- Job: takes the swivel motor's drive to the hollow input of a robot's base reducer.
- Datum: the input's flat end, 150 mm across. A spigot of 115.96 mm stands 6 mm above it, with six M8 threads, 17 mm deep, on a 134 mm circle.
- Mating pinion: 22 teeth, module 3, 20°, its axis 168 mm away, its teeth from 1 mm below the datum to 32 mm above.
- A fixed pipe of 100 mm passes through the middle.
- Room: 300 mm across, from 3 mm below the datum to 34 mm above.
- Torque 111 N·m rated, 278 N·m peak, both ways; up to 810 rpm, in grease.
- Low backlash matters, because it shows at the tool.
- 400 a year.

The centre distance settles the teeth: 2 × 168 / 3 − 22 = 90, so the gear is 276 mm over its tips and leaves 12 mm to the wall. I make it a flat ring 30 mm thick, which lies within the pinion's width. At peak the tooth force is only 278 / 0.135 = 2.1 kN.

The 116 mm bore centres it on the spigot. Six M8 screws carry the torque by friction: at 25 kN each and 0.12 they hold 6 × 25 × 0.12 × 67 = 1,200 N·m, so it needs no key. Their heads sink into 14 mm counterbores, 9 mm deep, and stay below the top face.

The blank is turned from a rolled ring of 16MnCr5, drilled, hobbed and carburised. Hardening moves the teeth, so bore and flanks are ground afterwards. The teeth are thinned by 0.06 mm for backlash.

The model, in FreeCAD:

```python
"""Centre gear."""

import math
import FreeCAD as App
import Part
from FreeCAD import Vector

CLEARANCE = {3: 3.4, 4: 4.5, 5: 5.5, 6: 6.6, 8: 9, 10: 11, 12: 13.5, 16: 17.5, 20: 24}
BACKLASH = 0.02
CENTRE_TEETH = (3, 90, 0, 30)  # module, count, start, stop
CENTRE_GEAR_CIRCLE = 134
EDGE = 0.6  # chamfer on every turned edge
CENTRE_GEAR = (276, 116, 30)  # outside, bore, height

AXIS = Vector(0, 0, 1)


def polar(radius, degrees, z=0):
    return Vector(radius * math.cos(math.radians(degrees)), radius * math.sin(math.radians(degrees)), z)


def ring(circle, count, start=0, z=0):
    """Evenly spaced points on a bolt circle."""
    return [polar(circle / 2, start + 360 * k / count, z) for k in range(count)]


def turned(outside, bore, height):
    """A ring with all four edges chamfered."""
    r, b = outside / 2, bore / 2
    corners = [
        (b + EDGE, 0), (r - EDGE, 0), (r, EDGE), (r, height - EDGE),
        (r - EDGE, height), (b + EDGE, height), (b, height - EDGE), (b, EDGE),
    ]
    points = [Vector(x, 0, z) for x, z in corners]
    profile = Part.Face(Part.makePolygon(points + points[:1]))
    return profile.revolve(Vector(0, 0, 0), AXIS, 360)


def tooth_gap(module, count, backlash):
    """The gap between two 20 degree involute teeth, centred on +x."""
    pitch = module * count / 2
    base, root, tip = pitch * math.cos(math.radians(20)), pitch - 1.25 * module, pitch + 1.1 * module
    low = max(base, pitch - module)

    def unwound(r):
        return math.sqrt(r * r - base * base) / base - math.acos(base / r)

    def half(r):
        return math.degrees((math.pi * module / 2 + backlash) / 2 / pitch + unwound(max(r, base)) - unwound(pitch))

    def flank(way):
        return Part.Arc(*[polar(r, way * half(r)) for r in (low, (low + tip) / 2, tip)]).toShape()

    outer = Part.makePolygon([polar(tip, half(tip)), Vector(tip + module, 0, 0), polar(tip, -half(tip))])
    inner = Part.makePolygon([polar(r, way * half(r)) for r, way in ((low, -1), (root, -1), (root, 1), (low, 1))])
    return Part.Face(Part.Wire([flank(1)] + outer.Edges + [flank(-1)] + inner.Edges))


def drilled(points, d, depth, spot, over):
    """Plain holes, with a counterbore down to the points."""
    holes = []
    for point in points:
        hole = Part.makeCylinder(d / 2, depth, point - AXIS * depth)
        holes.append(hole.fuse(Part.makeCylinder(spot / 2, over, point)))
    return holes


module, count, start, stop = CENTRE_TEETH

# The seam of the blank lies in a tooth gap, so every tooth tip stays whole
gear = turned(*CENTRE_GEAR).rotated(Vector(0, 0, 0), AXIS, 180 / count)

gap = tooth_gap(module, count, BACKLASH * module)
gap = gap.translated(Vector(0, 0, start - 0.5)).extrude(Vector(0, 0, stop - start + 1))
gear = gear.cut([gap.rotated(Vector(0, 0, 0), AXIS, (180 + 360 * k) / count) for k in range(count)])

# Screw holes
gear = gear.cut(drilled(ring(CENTRE_GEAR_CIRCLE, 6, z=21), CLEARANCE[8], 21.5, 14, 9))

result = gear
Part.show(result)
```
